Until a hydraulic valve is installed, the three ports in its mounting face must stay closed against dirt, and the valve, up to 5 kg, is stood on the cover that does this. On the valve's flat mounting face, port P is the datum: T lies 25.4 mm to one side and X 22.2 mm to the other, with O-rings up to 21 mm across standing 0.5 mm proud, and a 6 mm pin projects 4 mm, 26.9 mm beside P. Four 14.5 mm bolt holes on a 53.8 mm square, two of them in line with X, are free to hold the cover; the valve's end face is 41.3 mm from P on the T side. A fitter pulls the cover off by hand and throws it away, 3,000 times a year.

A cover used once has to be cheap, grip without screws and come off by hand. It is moulded in HDPE as a shallow tray with 1.5 mm walls and 1° draft, its flat deck against the ports.

Four hollow pegs, 14 mm across and 3 mm high, enter the bolt holes with 0.25 mm to spare a side. Only six small ribs on each peg grip. They reach 0.1 mm past the hole's wall and crush, so the fit does not depend on an exact peg diameter.

The tray is 4.5 mm deep. The pin passes through an 8 mm hole in the deck and ends inside the tray, so the valve stands on the rim and not on the pin.

At the T end a lip 50 mm long rises 8 mm beside the valve's end face, about 1.5 mm clear of it, to pull the cover off by.

The model, in CadQuery:

```python
"""Port cover, the way up that the valve stands on it.

The origin lies under port P at the foot of the rim, with X towards +x; the valve's mounting face is at z = TRAY_H.
"""

from math import radians, tan
import cadquery as cq

MOULD_DRAFT = 1
EDGE = 0.5
CRUSH_R = 0.6
CRUSH = 0.2
CRUSH_L = 2
BOLT_PITCH = 53.8
BOLT_D = 14.5
PORT_X = 22.2
BOLTS = [(x, side * BOLT_PITCH / 2) for x in (PORT_X, PORT_X - BOLT_PITCH) for side in (-1, 1)]
PIN_AT = (0, BOLT_PITCH / 2)
PIN_D = 6
TRAY_H, TRAY_WALL, PEG_D, PEG_H, PEG_GRIP, PEG_RIBS = 4.5, 1.5, 14, 3, 0.1, 6  # only the ribs grip
LIP_X, LIP_L, LIP_H = -43.5, 50, 8
TRAY_PLAN = [(-44.5, 26, 6), (-41.5, 34.5, 5), (34, 34.5, 8), (34, 20, 2), (46.5, 15.5, 3)]


def rounded(corners):
    """A face through corners (u, v, radius)."""
    face = cq.Face.makeFromWires(cq.Wire.makePolygon([cq.Vector(u, v, 0) for u, v, _ in corners], close=True))
    for u, v, radius in corners:
        corner = cq.Workplane(obj=face).vertices(cq.selectors.NearestToPointSelector((u, v, 0)))
        face = face.fillet2D(radius, corner.vals())
    return face


def crush_rib(height):
    """A drafted rib with a straight grip and a lead-in at its tip."""
    root = height - CRUSH_L
    return (
        cq.Workplane("XZ")
        .polyline([
            (0, 0),
            (CRUSH_R + root * tan(radians(MOULD_DRAFT)), 0),
            (CRUSH_R, root),
            (CRUSH_R, height - CRUSH_R),
            (CRUSH_R - 2 * CRUSH, height),
            (0, height),
        ])
        .close()
        .revolve(360, (0, 0, 0), (0, 1, 0))
    )


def tray(inset):
    """The port cover's outside, or, one wall in, its hollow; four pegs stand in the bolt holes."""
    plan = rounded([*((x, -y, r) for x, y, r in TRAY_PLAN), *TRAY_PLAN[::-1]])
    outline = cq.Workplane(obj=plan.outerWire()).toPending()
    if inset:
        outline = outline.offset2D(-inset)
    pegs = (
        cq.Workplane("XY", origin=(0, 0, TRAY_H - inset))
        .pushPoints(BOLTS)
        .circle(PEG_D / 2 - inset)
        .extrude(PEG_H, taper=MOULD_DRAFT)
    )
    return (
        outline.extrude(TRAY_H - inset, taper=MOULD_DRAFT)
        .union(pegs)
        .faces(">Z")
        .edges()
        .fillet(EDGE if inset else 1)
    )


cover = tray(0).cut(tray(TRAY_WALL))

rib = crush_rib(PEG_H - EDGE).val()
for x, y in BOLTS:
    cover = cover.union(
        cq.Workplane("XY", origin=(x, y, TRAY_H))
        .polarArray(BOLT_D / 2 + PEG_GRIP - CRUSH_R, 0, 360, PEG_RIBS)
        .eachpoint(lambda loc: rib.moved(loc), useLocalCoordinates=True)
    )

# lip to pull it off by
lip = (
    cq.Workplane("XY", origin=(LIP_X, 0, TRAY_H))
    .slot2D(LIP_L, TRAY_WALL, 90)
    .extrude(LIP_H, taper=MOULD_DRAFT)
)
pin_hole = cq.Workplane("XY").pushPoints([PIN_AT]).circle(PIN_D / 2 + 1).extrude(TRAY_H)

result = cover.union(lip).cut(pin_hole)
```
